- Joins the two rear corner posts of a ride-on warehouse truck below the entry, and holds the rear ends of its outer covers.
- Datum: the truck's centreline, and the underside of the 25 mm deck plate.
- The 10 mm thick posts end 512 mm to each side.
- The deck plate's curved edge backs it, except from 275 mm out to the post on the near side.
- The covers' inner face follows a radius of about 2,273 mm. They are fixed 33 mm up, at 30, 250 and 460 mm along the curve to each side.
- It may rise 65 mm at most: there the cab floor's 5 mm plate lies on its top edge, from the near post to 150 mm past the centreline.
- A driver stepping in can put 1.5 kN on the top edge.
- Yearly need: 300.

Deck edge and covers follow one large radius, and the posts end in a short flat tangent to it. A plain strip rolled to that radius meets all three, with no fold and no die.

I laser-cut it from 10 mm S355, the posts' thickness, so the butt joints at its ends match. It is 65 mm high, which brings the top edge just up to the floor plate's underside, so the plate rests on it. Six M5 threads for the covers are cut straight into the 10 mm wall, so no nuts are needed behind it.

The weak place is the near side, where 237 mm has no deck plate behind it. A 1.5 kN step in the middle gives 1,500 × 237 / 4 = 89 N m. Standing on edge, the strip has a section modulus of 10 × 65² / 6 = 7,040 mm³, so the stress is 13 MPa. Elsewhere the weld to the deck plate carries it.

The part in CadQuery (millimetres):

```python
"""Sill."""

import math
import cadquery as cq

SIDES = (-1, 1)
HALF = 635
CORNER_R = 140
CORNER_TURN = 77
CORNER_FLAT = 15
SKIN = 2
GUARD = 10
CORNER_LONG = math.radians(CORNER_TURN) * CORNER_R
REAR_R = (HALF - CORNER_R - CORNER_FLAT * math.sin(math.radians(CORNER_TURN))) / math.cos(math.radians(CORNER_TURN)) + CORNER_R
REAR_LONG, POST_END = math.radians(90 - CORNER_TURN) * REAR_R, CORNER_LONG + CORNER_FLAT
REAR_X = (CORNER_R - REAR_R) * math.sin(math.radians(CORNER_TURN)) + CORNER_FLAT * math.cos(math.radians(CORNER_TURN))
RIM_MID = POST_END + REAR_LONG
FLOOR_Z = 497
COVER_SCREWS = [(-322, 280), (-322, 660), (-322, 1050), (-25, 280), (260, 465), (470, 465), (690, 465)]
GEAR_Z = 371
GEAR_WIDE = 24
SLEW = (160, 227, 295, 35)
SLEW_STEP = 5
SLEW_PILOT = 3
DRIVE_PLATE_Z = GEAR_Z + GEAR_WIDE + SLEW_STEP + SLEW[3] - SLEW_PILOT


def rim(s, inset=0):
    """The point s along the skin, on its rear arc, inset from it."""
    turn = (RIM_MID - s) / REAR_R
    return REAR_X + (REAR_R - inset) * math.cos(turn), (REAR_R - inset) * math.sin(turn)


def on_rim(s, z, side):
    """A plane on the body's skin, z pointing out."""
    x, y = rim(s)
    return cq.Plane(origin=(x, side * y, z), xDir=(0, 0, 1), normal=(x - REAR_X, side * y, 0))


START, END = POST_END, 2 * RIM_MID - POST_END

sill = (
    cq.Workplane("XY")
    .moveTo(*rim(START, SKIN))
    .threePointArc(rim(RIM_MID, SKIN), rim(END, SKIN))
    .lineTo(*rim(END, SKIN + GUARD))
    .threePointArc(rim(RIM_MID, SKIN + GUARD), rim(START, SKIN + GUARD))
    .close()
    .extrude(FLOOR_Z - DRIVE_PLATE_Z)
)

for side in SIDES:
    for s, z in COVER_SCREWS:
        if s > 0:
            sill = sill.cut(cq.Workplane(on_rim(s, z - DRIVE_PLATE_Z, side)).circle(5 / 2).extrude(-2 * GUARD))

result = sill
```
